This horizontal piece joins a wafer robot's lift to its turn drive. Datum: turn axis and top face; y is the blades' direction.

1. On top: hollow reducer, 110 mm flange, twelve M4 on 102 mm, first at 15°. Its 35 mm input shaft passes down through a 35 × 47 × 7 bearing held here. Grease stays in.
2. Below: two side plates, M5 at (±77, ±26), places for a 4 mm pin at (77, 13) and (-77, -13), of which one is used.
3. Below, at (0, 94): ball nut, 28 mm body, four M5 on 38 mm at 45°. It must find its own centre. Peak 1,020 N.
4. Below: motor mount centred 99.5 mm out at 50°, M5 at ±12 along that line and ±29.5 across; 3 mm belt adjustment along it.
5. Stop post, M6, on top at (0, -63). Earth screw, M4, below at (-50, -45).
6. Tilting load 26 N m.
7. Room: |x| 94, or 108 where y is 49 to 100; y -75 to 120; 80 mm from the axis toward 240°.
8. 200 a year.

The deck has to line up a reducer, a bearing and a seal, and carry the nut's force to the side plates. I mill it from 6061 plate. The reducer's pilot and the bearing seat are cut in one set-up, so they share an axis.

The thickness is a stack: 2 mm pilot, 7 mm bearing, 6 mm lip and 7 mm shaft seal make 22 mm. The lip's 43 mm bore touches only the bearing's outer ring. A groove 1.5 mm deep under the reducer takes a 2 mm O-ring and closes the grease room.

The nut's hole is 29 mm for a 28 mm body, so the nut can settle on its screw before it is tightened. The side plates' screws are counterbored from above, and each of the two pin places has a slip hole 8 mm deep.

The motor mount hangs on four slots with 3 mm of travel along the line of centres. Their heads sit 9 mm deep, which leaves 13 mm of plate under them. The outline steps in beside the rails and reaches out only to the nut, the motor and the stop post.

The model, in CadQuery:

```python
"""Carriage deck."""

import math
import cadquery as cq


def polar(r, angle, centre=(0, 0)):
    return (centre[0] + r * math.cos(math.radians(angle)), centre[1] + r * math.sin(math.radians(angle)))


def ring_of(count, d, first=0, centre=(0, 0)):
    return [polar(d / 2, first + 360 * k / count, centre) for k in range(count)]


def four(x, y, centre=(0, 0)):
    return [(centre[0] + i * x, centre[1] + j * y) for i in (1, -1) for j in (1, -1)]


def both_ends(points):
    """A pattern and its copy half a turn round."""
    return [*points, *((-x, -y) for x, y in points)]


def centres(teeth, length):
    """The distance between two pulleys in an open belt."""
    free, step = length - BELT_PITCH * sum(teeth) / 2, BELT_PITCH * (teeth[1] - teeth[0]) / math.tau
    return round((free + math.sqrt(free**2 - 8 * step**2)) / 4, 1)


METRIC = {
    4: {"pitch": 0.7, "drill": 3.3, "clear": 4.5, "counterbore": 8},
    5: {"pitch": 0.8, "drill": 4.2, "clear": 5.5, "counterbore": 10},
    6: {"pitch": 1, "drill": 5, "clear": 6.6, "counterbore": 11},
}
SLIP = 0.02
LEAD_IN = 0.5
BEARINGS = {"6807": (35, 47, 7)}
BELT_PITCH = 5
TURN_TEETH = (24, 36)
BELTS = {"Turn belt": 350}
BODY_W = 260
UPRIGHT_T = 20
UPRIGHT_X = BODY_W / 2 - UPRIGHT_T
RAIL_SEAT = 1
GUIDE_H = 28
SCREW_Y = 94
NUT_D = 28
NUT_CIRCLE = 38
NUT_HOLES = ring_of(4, NUT_CIRCLE, 45, (0, SCREW_Y))
TENSION_SLOT = 3
DECK_T = 22
DECK_OUTLINE = [(-83, -44), (-22, -73), (22, -73), (83, -44), (83, 40), (104, 58), (104, 78), (56, 118), (-28, 118), (-83, 44)]
CHEEK_T = 12
CHEEK_X = UPRIGHT_X + RAIL_SEAT - GUIDE_H - CHEEK_T
CHEEK_MID, CHEEK_BOLTS, CHEEK_DOWEL = CHEEK_X + CHEEK_T / 2, (-26, 26), 13
DECK_BOLTS = both_ends([(CHEEK_MID, y) for y in CHEEK_BOLTS])
GEAR_Z = -2
GEAR_D = 110
GEAR_FIXED_HOLES = ring_of(12, 102, 15)
GEAR_GROOVE = (3, 1.5)
DECK_O_RING = 85
SEAL_W = 7
TURN_CENTRES = centres(TURN_TEETH, BELTS["Turn belt"])
TURN_MOTOR_ANGLE = 50
MOUNT_SINK = 9
MOUNT_HOLES = four(12, 29.5, (TURN_CENTRES, 0))
STOP_POST_R = 63
DECK_EARTH = (-50, -45)
DOWN, UP = -1, 1


def drilled(points, d, z, depth, way=DOWN):
    return cq.Workplane("XY", origin=(0, 0, z)).pushPoints(points).circle(d / 2).extrude(way * depth)


def tapped(points, m, z, depth, way=DOWN):
    thread = METRIC[m]
    return drilled(points, m, z, depth, way).union(drilled(points, thread["drill"], z, depth + 2 * thread["pitch"], way))


def head_room(m):
    return m + 0.5


def turned(profile, y=0):
    """A bore from its radii and heights, about an upright axis."""
    return cq.Workplane("XZ", origin=(0, y, 0)).polyline(profile).close().revolve(360, (0, 0, 0), (0, 1, 0))


def slots(travel, d, depth):
    return (
        cq.Workplane("XY")
        .transformed(rotate=(0, 0, TURN_MOTOR_ANGLE))
        .pushPoints(MOUNT_HOLES)
        .slot2D(travel + d, d)
        .extrude(-depth)
    )


def lip_bore(bearing):
    """The shoulder that touches only the outer ring."""
    return BEARINGS[bearing][1] - 4


gear_r = (GEAR_D + SLIP) / 2
seat_r = BEARINGS["6807"][1] / 2
seat_z = GEAR_Z - BEARINGS["6807"][2]
lip_r = lip_bore("6807") / 2
nut_r = (NUT_D + 1) / 2  # the nut centres itself on the screw before it is tightened

# Seats with their lead-ins
centre_bore = turned([
    (0, 0),
    (gear_r + LEAD_IN, 0),
    (gear_r, -LEAD_IN),
    (gear_r, GEAR_Z),
    (seat_r + LEAD_IN, GEAR_Z),
    (seat_r, GEAR_Z - LEAD_IN),
    (seat_r, seat_z),
    (lip_r, seat_z),
    (lip_r, SEAL_W - DECK_T),
    (seat_r, SEAL_W - DECK_T),
    (seat_r, LEAD_IN - DECK_T),
    (seat_r + LEAD_IN, -DECK_T),
    (0, -DECK_T),
])
nut_bore = turned([(0, 0), (nut_r, 0), (nut_r, LEAD_IN - DECK_T), (nut_r + LEAD_IN, -DECK_T), (0, -DECK_T)], SCREW_Y)
ring_groove = (
    cq.Workplane("XY", origin=(0, 0, GEAR_Z))
    .circle(DECK_O_RING / 2 + GEAR_GROOVE[0])
    .circle(DECK_O_RING / 2)
    .extrude(-GEAR_GROOVE[1])
)

deck = (
    cq.Workplane("XY")
    .polyline(DECK_OUTLINE)
    .close()
    .extrude(-DECK_T)
    .edges("|Z")
    .fillet(10)
    .cut(centre_bore)
    .cut(ring_groove)
    .cut(tapped(GEAR_FIXED_HOLES, 4, GEAR_Z, 12))
    .cut(tapped([DECK_EARTH], 4, -DECK_T, 12, UP))
    .cut(nut_bore)
    .cut(tapped(NUT_HOLES, 5, -DECK_T, 12, UP))
    .cut(drilled(DECK_BOLTS, METRIC[5]["clear"], 0, DECK_T))
    .cut(drilled(DECK_BOLTS, METRIC[5]["counterbore"], 0, head_room(5)))
    .cut(drilled(both_ends([(CHEEK_MID, CHEEK_DOWEL)]), 4 + SLIP, -DECK_T, 8, UP))
    .cut(slots(TENSION_SLOT, 5.5, DECK_T))
    .cut(slots(TENSION_SLOT, 10, MOUNT_SINK))
    .cut(tapped([(0, -STOP_POST_R)], 6, 0, 13))
)

result = deck
```
